Three tanks hang in a cabinet bolted behind a machine; you design its upright wall, open toward the machine. Datum: left front edge, x right, y back, z from the ground. Posts stand at x 0 to 60 and 1150 to 1210, with M5 threads at x 30 and 1180, z 200 to 840 every 160. Floor and top sheets, 1210 × 390, are welded on at z 91.5 and 967.3. Full, the cabinet weighs 1,600 N, 210 behind the posts. A rear door, 1112 × 772 about (605, 520), hangs on M4 fixings at x ±400, z ±372 from there. On the left side, at (y, z): a cable chain, 68 × 52 inside, at (84, 394) with M5 on 106 × 36; 22 mm units at (300, 730), (300, 870); an air unit's 12 mm inlet plug at (250, 600), with M5 clearance at (200, 600), (300, 600); M4 fixings at (325, 815), (300, 684), (300, 916), (106, 509), (106, 571). 100 a year.

Left side, rear and right side are one 1.5 mm DC01 sheet, laser-cut and folded, so the cabinet has no upright seams. The front edges turn in by 45 mm and lie flat on the posts.

Ten M5 screws hold it there. The moment is 1,600 × 0.21 = 336 N m. With the bottom row as pivot, the top row carries 336,000 × 640 / 768,000 = 280 N, or 140 N a screw.

The two rear corners have a 24 mm inside radius. The door opening is 1040 × 700 mm with 12 mm corners; the door laps it by 36 mm all round, and a full frame of sheet remains.

The fixings for door, chain, earth and cases get clinch nuts, because 1.5 mm is too thin to tap. The chain's window is 80 × 58 mm, wider than the chain's own, so no hose touches a steel edge. The 22 mm units get 22.3 mm holes, and so does the air unit's plug, which clears the edge by 5 mm all round. Everything is cut in the flat before folding.

The model, in build123d:

```python
"""Cabinet wall."""

import math
from build123d import *

RIGHT = (1, 0, 0)
BACK = (0, 1, 0)
FRONT = (0, -1, 0)
UP = (0, 0, 1)
BOTH = (-1, 1)
CUT = Mode.SUBTRACT
STANDING = (Align.CENTER, Align.CENTER, Align.MIN)
T15 = 1.52
T27 = 2.66
CLEAR = {3: 3.4, 4: 4.5, 5: 5.5, 6: 6.6, 8: 9}
CLINCH = {3: (4.2, 6.3, 1.5), 4: (5.4, 7.9, 2), 5: (6.4, 8.7, 2), 6: (8.7, 11, 4)}  # shank, body, height
LENGTH, DEPTH, FRAME_LOW, FRAME_TOP = 2360, 1030, 90, 910
TUBE = 60
BEAM_H = 60
BEAM_TOP = FRAME_TOP + BEAM_H
SOLENOID = (50, 24, 60)
EAR = 6
CHAIN_PITCH = 100
CHAIN_Y = 1114
CHAIN_TOP = 1224
CHAIN_BENT = 13
CHAIN_TURN = 180 / CHAIN_BENT
CHAIN_FOOT = CHAIN_TOP - CHAIN_PITCH / math.sin(math.radians(CHAIN_TURN / 2))
CHAIN_PASS = (80, 58)
CHAIN_HOLES = (106, 36)
CABINET_X, CABINET_DEEP, CABINET_R = 1150, 390, 24
CABINET_L, CABINET_TOP = LENGTH - CABINET_X, BEAM_TOP
CABINET_BOLT_Z = [200 + 160 * k for k in range(5)]
DOOR_W = 1040
DOOR_H = 700
DOOR_Z = 520
DOOR_SCREWS, DOOR_STUDS = [[(k * 400, s * (DOOR_H / 2 + 22)) for k in BOTH] for s in BOTH]
INLET_AT, ISOLATOR_AT, AIR_UNIT_AT, AIR_UNIT_SCREW, DUMP_VALVE_AT = (300, 730), (300, 870), (250, 600), 50, (106, 540)  # on the left wall
SWITCH_COVER = (220, 110, 95)
SWITCH_COVER_AT = (300, 800)
PANEL_HOLE = 22.3  # IEC 60947-5-1 cut-out
CABINET_EARTH = (325, 815)


def aim(at, z, x=None):
    """A place at a point, with its own z along z."""
    return Location(Plane(at, x_dir=x, z_dir=z))


def four(a, b=None, at=(0, 0)):
    """The corners of a rectangular hole pattern."""
    return [(at[0] + i * a / 2, at[1] + j * (b or a) / 2) for i in BOTH for j in BOTH]


def on_x(x, spots):
    return [(x, y, z) for y, z in spots]


def on_y(y, spots):
    return [(x, y, z) for x, z in spots]


def shifted(spots, by, sign=1):
    return [(x + sign * by[0], y + sign * by[1]) for x, y in spots]


def boss(d, spots, way, length, mode=Mode.ADD):
    with Locations(*[aim(spot, way) for spot in spots]):
        Cylinder(d / 2, length, align=STANDING, mode=mode)


def holes(d, spots, way, depth):
    """Through or flat-bottomed plain holes."""
    boss(d, spots, way, depth, CUT)


def outline(*corners):
    """A sketch through corners (x, y) or (x, y, radius)."""
    with BuildSketch(mode=Mode.PRIVATE) as shape:
        Polygon(*[c[:2] for c in corners], align=None)
        for x, y, radius in (c for c in corners if len(c) == 3):
            fillet(shape.vertices().sort_by_distance((x, y, 0))[0], radius)
    return shape.sketch


def oblong(w, h, r=0, spots=((0, 0),)):
    with BuildSketch(mode=Mode.PRIVATE) as shape:
        with Locations(*spots):
            if r >= min(w, h) / 2:
                SlotOverall(max(w, h), min(w, h), rotation=0 if w > h else 90)
            elif r:
                RectangleRounded(w, h, r)
            else:
                Rectangle(w, h)
    return shape.sketch


def folded(t, radius, *corners):
    """The section of a bent sheet: one face runs through the corners, the metal lies to its left. A third number is that bend's own inside radius."""
    points = [Vector(*c[:2]) for c in corners]
    ways = [(b - a).normalized() for a, b in zip(points, points[1:])]
    near, far = [], []
    for k, (corner, p) in enumerate(zip(corners, points)):
        a, b = ways[max(k - 1, 0)], ways[min(k, len(ways) - 1)]
        q = p + Vector(-(a + b).Y, (a + b).X) * t / (1 + a.dot(b))
        r, turn = corner[2] if len(corner) == 3 else radius, a.cross(b).Z
        bent = abs(turn) > 1e-6
        near.append((p.X, p.Y, r + t * (turn > 0))[:2 + bent])
        far.append((q.X, q.Y, r + t * (turn < 0))[:2 + bent])
    return outline(*near, *far[::-1])


def prism(sketch, axis, start, end, mode=Mode.ADD):
    """Extrudes a sketch along an axis; it is drawn in (y, z), (x, z) or (x, y)."""
    plane, way = {"X": (Plane.YZ.offset(start), RIGHT), "Y": (Plane.XZ.offset(-start), BACK), "Z": (Plane.XY.offset(start), UP)}[axis]
    extrude(plane * sketch, amount=end - start, dir=way, mode=mode)


def ears(size, at=(0, 0)):
    return [(at[0] + s * (size[0] / 2 + EAR), at[1]) for s in BOTH]


def wall_screws():
    upright = ((SWITCH_COVER, SWITCH_COVER_AT), (SOLENOID, DUMP_VALVE_AT))
    return [CABINET_EARTH] + [(y, z + along) for size, (y, z) in upright for along, _ in ears(size)]


rear, chain = CABINET_DEEP, (CHAIN_Y - DEPTH, CHAIN_FOOT)
with BuildPart() as wall:
    prism(folded(T15, T15, (CABINET_L - 45, 0), (CABINET_L, 0), (CABINET_L, rear, CABINET_R), (0, rear, CABINET_R), (0, 0), (45, 0)),
          "Z", FRAME_LOW + T15, CABINET_TOP - T27)
    holes(7, [(x, 0, z) for x in (TUBE / 2, CABINET_L - TUBE / 2) for z in CABINET_BOLT_Z], BACK, T15)
    prism(oblong(DOOR_W, DOOR_H, 12, [(CABINET_L / 2, DOOR_Z)]), "Y", rear - T15, rear, CUT)
    holes(CLINCH[4][0], on_y(rear, shifted(DOOR_SCREWS + DOOR_STUDS, (CABINET_L / 2, DOOR_Z))), FRONT, T15)
    prism(oblong(*CHAIN_PASS, 4, [chain]), "X", 0, T15, CUT)
    holes(CLINCH[5][0], on_x(0, four(*CHAIN_HOLES, at=chain)), RIGHT, T15)
    holes(CLINCH[4][0], on_x(0, wall_screws()), RIGHT, T15)
    holes(PANEL_HOLE, on_x(0, [INLET_AT, ISOLATOR_AT, AIR_UNIT_AT]), RIGHT, T15)
    holes(CLEAR[5], [(0, AIR_UNIT_AT[0] + s * AIR_UNIT_SCREW, AIR_UNIT_AT[1]) for s in BOTH], RIGHT, T15)

result = wall.part
```
